Three legs stand on a flat carrier plate, and their thin leads gather in a well at its middle. Design the lid that keeps the leads down, away from the moving parts above.

Datum: centre of the carrier's top face.
- Well: 8.8 mm radius, with a 7.6 mm wide trough leading out to r = 20 at 120 degrees.
- Legs: 17 mm wide blocks at -60, 60 and 180 degrees, inner faces at r = 10.
- Leads: 1.2 mm thick. Each leaves its leg 2.6 mm to the clockwise side of the leg's centreline, 2.5 mm above the carrier, and drops into the well at about r = 5.
- Threads: M2 at r = 10.7, at 0 and 240 degrees.
- Rails and the strips under them slide past 3.6 mm above the carrier.

There is no load. One per stage, 60 a year.

The strips under the rails leave 3.6 mm, so a 2 mm plate with its screw heads sunk 0.5 mm is low enough: a 0.9 mm head ends at 2.4 mm.

I start from a 39 mm disc, which covers the well and nearly all of the trough. Three gaps let the legs through, each 17.4 mm wide and starting at r = 9.8, so 0.2 mm stays free on every side. Their inner corners are relieved with 2 mm circles for the cutter. What remains is a hub with three lobes between the legs.

From each gap a 2 mm wide notch runs in to r = 4.5, offset 2.6 mm like the lead. The lead can be laid first and the lid lowered over it, with no threading through holes.

Two lobes carry a screw. The third lies over the trough, where there is no metal to screw into. Milled 6061-T6 plate serves well for so few.

CAD program (build123d, mm):

```python
"""Cable cover."""

from collections import namedtuple
from math import cos, radians, sin, tan
from build123d import *

DOWN = (0, 0, -1)


def turned(points, *angles):
    return [(x * cos(radians(a)) - y * sin(radians(a)), x * sin(radians(a)) + y * cos(radians(a))) for a in angles for x, y in points]


def at(points, z):
    return [(x, y, z) for x, y in points]


def span(size, middle=0):
    return middle - size / 2, middle + size / 2


Holes = namedtuple("Holes", "kind d depth points way blind lead", defaults=(DOWN, False, 0))
M16, M2 = 1.6, 2
PITCH = {M16: 0.35, M2: 0.4}
FREE = {M16: 1.8, M2: 2.2}
RUN_ON, DRILL_ANGLE, REAM_STOCK = 0.7, 140, 0.1  # the pilot goes on under a tap or reamer
DOWEL_D = 2
LAND_W = 3.2
STRIP_W = 2
LEG_ANGLES, LEG_R = {"a": -60, "b": 60, "c": 180}, 22.5
LEG_X = (-12.5, 11)
LEG_W = 17
LEG_DRIVE, LEG_BOARD = [(0, y) for y in span(LAND_W + STRIP_W)[::-1]]  # LEG_BOARD gives the lead's line, 2.6 to the clockwise side of the leg's centreline
DISC_D, DISC_T, DISC_PLAY, DISC_RELIEF_D, DISC_NOTCH_W, DISC_NOTCH_R, DISC_SINK_D, DISC_SINK = 39, 2, 0.2, 2, 2, 4.5, 3.8, 0.5
DISC_SCREWS = turned([(10.7, 0)], 0, 240)
DISC_INNER, DISC_GAP = LEG_R + LEG_X[0] - DISC_PLAY, LEG_W + 2 * DISC_PLAY  # the gaps for the legs
DISC_HOLES = [
    Holes("flat", DISC_SINK_D, DISC_SINK, at(DISC_SCREWS, DISC_T)),
    Holes("drill", FREE[M2], DISC_T - DISC_SINK, at(DISC_SCREWS, DISC_T - DISC_SINK)),
]


def pilot(row):
    """The drill that goes before a tap or reamer, or makes a plain hole."""
    return {"tap": row.d - PITCH.get(row.d, 0), "ream": DOWEL_D - REAM_STOCK}.get(row.kind, row.d)


def holes(table):
    for row in table:
        r, core = row.d / 2, pilot(row) / 2
        end = row.depth + RUN_ON * (row.blind and row.kind != "drill")
        point = core / tan(radians(DRILL_ANGLE / 2)) * row.blind
        outline = [(0, 0), (r + row.lead, 0), (r, -row.lead), (r, -row.depth)] + [(core, -row.depth), (core, -end)] * row.blind + [(0, -end - point)]
        with BuildSketch(Plane.XZ) as half:
            Polygon(*dict.fromkeys(outline), align=None)
        tool = revolve(half.sketch, Axis.Z, mode=Mode.PRIVATE)
        with Locations(*[Plane(p, z_dir=-Vector(row.way)) for p in row.points]):
            add(tool, mode=Mode.SUBTRACT)


with BuildPart() as cover:
    with BuildSketch():
        Circle(DISC_D / 2)
        with PolarLocations(0, 3, LEG_ANGLES["a"]):
            with Locations((DISC_INNER, 0)):
                Rectangle(DISC_D, DISC_GAP, align=(Align.MIN, Align.CENTER), mode=Mode.SUBTRACT)
            with Locations(*[(DISC_INNER, y) for y in span(DISC_GAP)]):
                Circle(DISC_RELIEF_D / 2, mode=Mode.SUBTRACT)
            with Locations((DISC_INNER, LEG_BOARD[1])):
                SlotOverall(2 * (DISC_INNER - DISC_NOTCH_R), DISC_NOTCH_W, mode=Mode.SUBTRACT)
    extrude(amount=DISC_T)
    holes(DISC_HOLES)

result = cover.part
```
